This gear drives the middle one of three concentric shafts in a robot's forearm. Its rear face is the datum; distances run forward.

It meshes with a pinion of module 2 and 26 teeth, 92 mm away, whose teeth lie from 0 to 16. The shaft's seat is 29.03 mm across, from 25 to 52, with a key 6 wide whose top stands 16 from the axis. Two bearings link it to its neighbours. One, 40 x 68 x 15, sits round its hub from 26 to 41. The other, 15 x 35 x 15.9, sits inside it from 5 to 20.9 and carries the inner shaft. Both must be held endways.

Other gears turn behind -4 and ahead of 20, and the rear one's hub, 24 across, reaches into this gear as far as 5; past 20, stay within radius 28. A circlip in a 68 mm bore, at 23.5 to 26, must be reached with pliers through this gear.

Peak torque is 34 N m, at about 900 rpm in grease. 60 a year.

A centre distance of 92 mm with module 2 and 26 teeth on the pinion leaves 66 teeth here. At 34 N m they carry 34 / 0.066 = 515 N over a 16 mm face, which is light work. Wear and running accuracy matter more, so I turn and hob it from 16MnCr5, case harden it, and grind its seats.

The hub does three jobs along its length. At the rear it is bored to 35 for the inner bearing, with a shoulder at 20.9 and a circlip groove at 5. In front it has a 40 mm seat for the outer bearing, between a 46 mm collar and another circlip. Its bore there grips the shaft at 29 mm. The press fit carries the torque, and a broached keyway backs it up.

A straight slot, 16 wide and 32 long, lies across a 66 circle and lets the pliers through to the circlip ahead of the gear. A 16 mm hole would be too narrow for taking it out: from its 71 mm groove to the 68 mm bore its ends close by 3π = 9 mm, and its eyes are then still about 7 apart, so seated they stand some 16 apart and the pliers' tips need 19. The rest of the slot's length is for their jaws, and the gear is turned until the slot faces the eyes. Three 16 mm holes on the same circle show whether the circlip sits in its groove. The slot takes out 32 g more than a fourth hole would, which at 900 rpm pulls with 9 N, little beside the 515 N on the teeth.

CAD program (FreeCAD, mm):

```python
"""A5 gear."""

import math
import FreeCAD as App
import Part
from FreeCAD import Vector

SNUG = 0.005  # on the radius of the seat for a bearing
WRIST_BACKLASH = 0.03
ORIGIN, Z_AXIS = Vector(0, 0, 0), Vector(0, 0, 1)


def polar(r, angle, about=(0, 0)):
    return (about[0] + r * math.cos(math.radians(angle)), about[1] + r * math.sin(math.radians(angle)))


def bolt_circle(d, count, start=0, about=(0, 0)):
    return [polar(d / 2, start + 360 * k / count, about) for k in range(count)]


CIRCLIPS = {40: (37.5, 1.85), 35: (37, 1.6)}


def groove(r, floor, z0, z1):
    """The corners of a groove in a turned profile that runs from z0 to z1."""
    return [(r, z0), (floor, z0), (floor, z1), (r, z1)]


def clip_groove(r, z, side, way=1):
    """The groove for a circlip, on that side of z, in a profile that runs that way."""
    d, wide = CIRCLIPS[round(2 * r)]
    return groove(r, d / 2, *sorted((z, z + side * wide))[::way])


WRIST_MODULE, WRIST_GEAR_WIDE, WRIST_CENTRES = 2, 16, 92
WRIST_PINION_TEETH = 26
WRIST_GEAR_TEETH = 2 * WRIST_CENTRES // WRIST_MODULE - WRIST_PINION_TEETH
GEAR_KEYWAY = (6, 16.2)  # the press fits carry the torque, and the keys back them up
# from the top of the fillet at the hub, round to its foot on the web
WRIST_GEAR = [(23, 17), (23, 26), (20 + SNUG, 26), *clip_groove(20 + SNUG, 41, 1),
              (20 + SNUG, 51), (19 + SNUG, 52), (15, 52), (14.5, 51.5), (14.5, 20.9), (17.5 - SNUG, 20.9),
              *clip_groove(17.5 - SNUG, 5, -1, -1), (17.5 - SNUG, 0.5), (18 - SNUG, 0), (68, 0), (68, 16), (24, 16)]
PLIERS_SLOT = (25, 41, -16, 16)  # through the A5 gear to both eyes of the circlip ahead of it
SIGHT_HOLES = bolt_circle(66, 4, 45)[1:]  # they show whether that circlip sits in its groove; the slot has the first place


def spin(profile):
    """Turns the profile about Z, with a fillet of radius 1 from its last point to its first."""
    outline = Part.makePolygon([Vector(r, 0, z) for r, z in profile])
    middle = Vector(24 - math.sqrt(0.5), 0, 17 - math.sqrt(0.5))
    fillet = Part.Arc(Vector(24, 0, 16), middle, Vector(23, 0, 17)).toShape()
    return Part.Face(Part.Wire(outline.Edges + [fillet])).revolve(ORIGIN, Z_AXIS, 360)


def round_slot(x0, x1, y0, y1, depth):
    """A slot along Y with full round ends."""
    r, x = (x1 - x0) / 2, (x0 + x1) / 2
    a, b = Vector(x0, y0 + r, 0), Vector(x1, y0 + r, 0)
    c, d = Vector(x1, y1 - r, 0), Vector(x0, y1 - r, 0)
    outline = Part.Wire([Part.Arc(a, Vector(x, y0, 0), b).toShape(),
                         Part.LineSegment(b, c).toShape(),
                         Part.Arc(c, Vector(x, y1, 0), d).toShape(),
                         Part.LineSegment(d, a).toShape()])
    return Part.Face(outline).extrude(Vector(0, 0, depth))


def tooth_gap(module, teeth, backlash):
    """The gap between two 20 degree involute teeth, on +x."""
    pitch_r, pressure = module * teeth / 2, math.radians(20)
    base_r, root_r = pitch_r * math.cos(pressure), pitch_r - 1.25 * module

    def flank(r, side):
        roll = math.acos(min(base_r / r, 1))
        return Vector(*polar(r, side * math.degrees((math.pi * module / 2 + backlash) / (2 * pitch_r)
                                                    + math.tan(roll) - roll - math.tan(pressure) + pressure)), 0)

    def root_fillet(side):
        """An arc that leaves the root line along Y and ends at the foot of the flank."""
        start, end = Vector(root_r, side * land, 0), flank(radii[0], side)
        chord = end - start
        r = chord.Length ** 2 / (2 * chord.x)
        centre = start + Vector(r, 0, 0)
        outward = (start + end) * 0.5 - centre
        outward.normalize()
        return Part.Arc(start, centre + outward * r, end).toShape()

    def involute(side):
        curve = Part.BSplineCurve()
        curve.interpolate([flank(r, side) for r in radii])
        return curve.toShape()

    radii = [root_r + module * k for k in (0.42, 0.8, 1.25, 1.7, 2.1, 2.4)]
    land = max(flank(radii[0], 1).y - 0.46 * module, 0.06 * module)
    edges = [Part.LineSegment(Vector(root_r, -land, 0), Vector(root_r, land, 0)).toShape(),
             root_fillet(1),
             involute(1),
             Part.Arc(flank(radii[-1], 1), Vector(radii[-1], 0, 0), flank(radii[-1], -1)).toShape(),
             involute(-1),
             root_fillet(-1)]
    return Part.Face(Part.Wire(Part.sortEdges(edges)[0]))


def cut_teeth(gear, module, teeth, wide, backlash):
    gap = tooth_gap(module, teeth, backlash).extrude(Vector(0, 0, wide))
    return gear.cut([gap.rotated(ORIGIN, Z_AXIS, 360 * k / teeth) for k in range(teeth)])


gear = spin(WRIST_GEAR)

gear = gear.cut(round_slot(*PLIERS_SLOT, WRIST_GEAR_WIDE).rotated(ORIGIN, Z_AXIS, 45))
for x, y in SIGHT_HOLES:
    gear = gear.cut(Part.makeCylinder(8, WRIST_GEAR_WIDE, Vector(x, y, 0)))

key_wide, key_reach = GEAR_KEYWAY
gear = gear.cut(Part.makeBox(key_reach, key_wide, 52, Vector(0, -key_wide / 2, 0)))

result = cut_teeth(gear, WRIST_MODULE, WRIST_GEAR_TEETH, WRIST_GEAR_WIDE, WRIST_BACKLASH * WRIST_MODULE)
Part.show(result)
```
